This is the body of a robot joint; 8,000 a year. All heights run along the joint's axis from its output seam.

It holds a gear of Ø142 and a bearing plate behind it, which ends at 62. Twelve M5 × 45 screws on Ø132 start at 25 and clamp both. The stator is Ø110, its core from 71 to 103, with 8 mm of end turns on both sides. Two 3 mm dowels in the housing clock the bearing plate, on Ø132 opposite the port, and the stator, at 77 facing the port. A 52 × 7 bearing sits at 112. Six M3 pillars on Ø133 clamp the brake plate down at 127.5.

The next link leaves square to the axis at height 88, its seam 88 from the axis: Ø86 pilot, Ø126 lips for a V clamp, 5 mm dowel at radius 50. Wires run from the pillars' side out of that port. A lid closes the far end along an arc at heights 167 over the port, 146 at the sides and 133 at the back. The covering band at the output is Ø151 and ends at 6.5. A PTFE wear ring of Ø145 sits 3 mm deep in the housing's mouth, and its lip fills the 1 mm between band and housing. Peak torque is 433 Nm, and weight matters.

Wires must pass round the stator to the port, so the stator needs a cup of its own with a room about it. Behind the port's Ø82 throat that room widens to Ø142, where no plain cutter reaches and no steel core draws out. I cast the housing in A356 in a gravity die with one sand core, then have it treated to T6.

The barrel is Ø151 like the band, which leaves 4.5 mm round the gear's bore; most other walls are 4 mm and the cup's is 3.5. A 10 mm web closes the gear's bore. It is tapped right through, and the M5 screws find 8 mm of thread in it. Six ribs, 8 mm wide, carry the pillars down to the web.

Gear, stator and bearing seats are bored in one chucking, so they share an axis. A Ø10 window beside the stator lets the motor's leads out. An 8 mm blend joins barrel and port. The lid's mouth is milled to Ø144, down to the brake plate's seat.

The part in FreeCAD (millimetres):

```python
"""Large housing."""

import math
import FreeCAD as App
import Part
from FreeCAD import Vector

BOND = 0.06
DOWEL_FIT, RING_PLAY = 0.02, 0.02  # a dowel's holes are reamed so much under and over; round a bearing's outer ring
LEAD_IN, BREAK = 0.5, 0.3
WALL, END_WALL, CUP_WALL, RIB = 4, 6, 3.5, 8  # castings: usual wall, port's end, stator cup, ribs under the pillars
RIB_STOCK, BOSS_GAP = 1, 0.8  # milled off the ribs and the bearing's boss; from that boss to the brake
PORT_UNDER = 0.5  # a port's radius is this much less than its barrel's
WEAR_LIP = 1
WEAR_DEPTH = 3
WEAR_WALL = 1.5
VEE_TIP, VEE_ANGLE, SPIGOT = 2.9, 15, 3  # clamp flanges and their pilot
GEAR_COUNT = 12
LEAD_WINDOW = 10
MOTOR_DOWEL = (3, 8)
STATOR_PIN = (3, 6)
WASHER_T, STAR_T = 1, 2  # brake stack
PILLAR_TAP = 6.5
LID_INSET = 9

# The joint's sizes, with its stack along z from the output seam toward the lid; the port faces +x
joint_d, band, port_z, port_x, top, blend = 151, 13, 88, 88, 175, 8
rim = (8, 29, 42)  # below the lid's top at the port, the side, the back
lid_angles = (30, 90, 150, 210, 270, 330)
lip, neck, pilot, throat, dowel, dowel_r = 126, 118, 86, 82, (5, 10), 50
gear_d, gear_pcd = 142, 132
gear_z, spline_w, roller_w, brim_w, web = 11, 14, 25, 4, 10
screw, gear_start = 5, 15
stator_d, stack, end_turns, coil_recess = 110, 32, 8, 0
bearing_bore, bearing_d, bearing_w = 40, 52, 7  # 6808
lead_angle = 120

joint_r = joint_d / 2
mouth = band / 2 + WEAR_LIP
gear_top = gear_z + spline_w + roller_w + brim_w
web_z = gear_top + 1 + bearing_w
web_top = web_z + web
core_z = web_z - coil_recess + 1 + end_turns
core_top = core_z + stack
ceiling = core_top + end_turns + 1
brake_z = ceiling + bearing_w + 3.5
star_z = brake_z + 2 * WASHER_T
plate_z = star_z + STAR_T + 1
pillar_r = joint_r - LID_INSET
land = WALL - 0.5
rib_r = joint_r - 2.5  # the ribs end well outside the lid's milled mouth and leave no fin
stator_pin_z = web_top + 5
dowel_angle = gear_start + 165

Z_AXIS = Vector(0, 0, 1)
OUTWARD = App.Rotation(Vector(0, 1, 0), 90)  # turns z to +x


class Radius(float):
    """On a corner of an outline: a fillet, where a plain number is a chamfer."""


def polar(r, angle, z=0):
    return Vector(r * math.cos(math.radians(angle)), r * math.sin(math.radians(angle)), z)


def circle_of(count, start=0):
    return [start + k * 360 / count for k in range(count)]


def section(corners):
    """Half the section of a round piece, from corners (diameter, z) or (diameter, z, chamfer or Radius), ready to revolve about z."""
    points = [Vector(c[0] / 2, 0, c[1]) for c in corners]
    edges = []
    last = points[0]  # the first corner is always sharp
    for k in range(1, len(points)):
        p = points[k]
        if len(corners[k]) == 2:
            edges.append(Part.LineSegment(last, p).toShape())
            last = p
            continue
        size = corners[k][2]
        back = (points[k - 1] - p).normalize()
        ahead = (points[(k + 1) % len(points)] - p).normalize()
        half = back.getAngle(ahead) / 2
        rounded = isinstance(size, Radius)
        reach = size / math.tan(half) if rounded else size
        start, end = p + back * reach, p + ahead * reach
        edges.append(Part.LineSegment(last, start).toShape())
        if rounded:
            middle = p + (back + ahead).normalize() * (size / math.sin(half) - size)
            edges.append(Part.Arc(start, middle, end).toShape())
        else:
            edges.append(Part.LineSegment(start, end).toShape())
        last = end
    edges.append(Part.LineSegment(last, points[0]).toShape())
    return Part.Face(Part.Wire(edges))


def holes(r, angles, d, z0, z1, at=App.Placement()):
    """Cylinders along z, on a circle of radius r, to cut from the part."""
    return [Part.makeCylinder(d / 2, abs(z1 - z0), polar(r, a, min(z0, z1))).transformed(at.toMatrix()) for a in angles]


def turned(corners):
    return section(corners).revolve(Vector(0, 0, 0), Z_AXIS, 360)


def upright(r, z0, z1):
    """A cylinder about z, with its seam at the back."""
    return Part.makeCylinder(r, z1 - z0, Vector(0, 0, z0)).rotated(Vector(0, 0, 0), Z_AXIS, 180)


def along_port(r, length):
    """A cylinder from the barrel's axis out through the port."""
    cylinder = Part.makeCylinder(r, length)
    cylinder.Placement = App.Placement(Vector(0, 0, port_z), OUTWARD)
    return cylinder


def vee_height(d):
    return VEE_TIP + (lip - d) / 2 * math.tan(math.radians(VEE_ANGLE))


def port_section():
    """The machined nose of a port: a clamp flange, its throat still closed."""
    return [(0, -band / 2 - 1), (neck, -band / 2 - 1), (neck, -vee_height(neck)), (lip, -VEE_TIP), (lip, 0, BREAK),
            (pilot, 0, LEAD_IN), (pilot, -SPIGOT - 1), (0, -SPIGOT - 1)]


def above_rim():
    """All that lies on the lid's side of the rim: an arc that falls from the port to the back."""
    reach = joint_d
    front, middle, back = [Vector(x, -reach, top - drop) for x, drop in zip((joint_r + 3, 0, -joint_r - 3), rim)]
    arc = Part.Arc(front, middle, back).toShape()
    rest = Part.makePolygon([back, Vector(-reach, -reach, back.z), Vector(-reach, -reach, top + reach),
                             Vector(reach, -reach, top + reach), Vector(reach, -reach, front.z), front])
    return Part.Face(Part.Wire([arc] + rest.Edges)).extrude(Vector(0, 2 * reach, 0))


def housing_skin():
    """Barrel and port with the blend between them."""
    run_out = 2 * blend
    skin = upright(joint_r, -run_out, top + run_out).fuse(along_port(joint_r - PORT_UNDER, port_x + run_out)).removeSplitter()
    skin = skin.makeFillet(blend, [e for e in skin.Edges if isinstance(e.Curve, Part.BSplineCurve)])
    kept = Part.makeBox(port_x - band / 2 + joint_d, 2 * joint_d, top, Vector(-joint_d, -joint_d, mouth))
    return skin.common(kept).cut(above_rim())


def housing_room():
    """The cored room: the port, the wire channel round the stator cup, and the space under the lid."""
    end = port_x - band / 2 - END_WALL
    keel = max(RIB, 2 * math.sqrt(max(joint_r ** 2 - (end - 5) ** 2, 0)))  # metal fills what would be less than 5 of sand
    cup, boss, roof, crown = stator_d + 2 * CUP_WALL, bearing_d + 2 * WALL, ceiling + WALL, brake_z - BOSS_GAP + RIB_STOCK
    room = along_port(joint_r - PORT_UNDER - WALL, end)
    room = room.cut(Part.makeBox(2 * port_x, keel, web_top - 1, Vector(-port_x, -keel / 2, 0)))
    room = room.fuse(along_port(throat / 2, port_x + band))
    room = room.fuse(upright(joint_r - WALL, 0, top)).removeSplitter()
    room = room.cut(turned([(0, 0), (joint_d, 0), (joint_d, web_top), (cup, web_top, Radius(1.5)), (cup, roof, Radius(3)),
                            (boss, roof, Radius(2)), (boss, crown), (0, crown)]))
    rib = Part.makeBox(rib_r - cup / 2 + 1.5, RIB, plate_z + RIB_STOCK - web_z, Vector(cup / 2 - 1.5, -RIB / 2, web_z))
    return room.cut([rib.rotated(Vector(0, 0, 0), Z_AXIS, a) for a in lid_angles])


def housing_bores():
    """From the mouth inward: wear ring, gear, stator, end turns, rear bearing, shaft."""
    wear = gear_d + 2 * WEAR_WALL
    return [(wear + 2 * BREAK, mouth), (wear, mouth + BREAK), (wear, mouth + WEAR_DEPTH), (gear_d, mouth + WEAR_DEPTH, LEAD_IN), (gear_d, web_z),
            (stator_d + BOND, web_z, LEAD_IN), (stator_d + BOND, core_top), (stator_d - 3, core_top), (stator_d - 3, ceiling),
            (bearing_d + RING_PLAY, ceiling, LEAD_IN), (bearing_d + RING_PLAY, ceiling + bearing_w + 1),
            (bearing_bore + 2, ceiling + bearing_w + 1), (bearing_bore + 2, brake_z)]


def milled_seats():
    """Diameter and floor of the lid's mouth, which ends in the brake plate's seat on the ribs, and of the cut over the bearing's boss."""
    return (joint_d - 2 * land, plate_z), (bearing_d + 3 * WALL, brake_z - BOSS_GAP)


def stator_pin_place():
    """On the stator's cup, facing the port."""
    return App.Placement(Vector(stator_d / 2 + CUP_WALL, 0, stator_pin_z), OUTWARD)


port = App.Placement(Vector(port_x, 0, port_z), OUTWARD)
housing = housing_skin().fuse(turned(port_section()).transformed(port.toMatrix()))
housing = housing.cut(housing_room())
housing = housing.cut(turned([(0, mouth), *housing_bores(), (0, brake_z)]))
for seat_d, seat_z in milled_seats():
    housing = housing.cut(Part.makeCylinder(seat_d / 2, top - seat_z, Vector(0, 0, seat_z)))
housing = housing.cut(
    holes(gear_pcd / 2, circle_of(GEAR_COUNT, gear_start), screw, web_z, web_top + 1)
    + holes(gear_pcd / 2, [dowel_angle], MOTOR_DOWEL[0] - DOWEL_FIT, web_z, web_z + MOTOR_DOWEL[1] / 2)
    + holes(0, [0], STATOR_PIN[0] - DOWEL_FIT, 1, -CUP_WALL - 1, stator_pin_place())
    + holes(pillar_r, lid_angles, 3, plate_z, plate_z - PILLAR_TAP)
    + holes(stator_d / 2 + 2, [lead_angle], LEAD_WINDOW, core_top + 1, brake_z)
    + holes(dowel_r, [0], dowel[0] - DOWEL_FIT, 0, -dowel[1] / 2, port))

result = housing.removeSplitter()
Part.show(result)
```
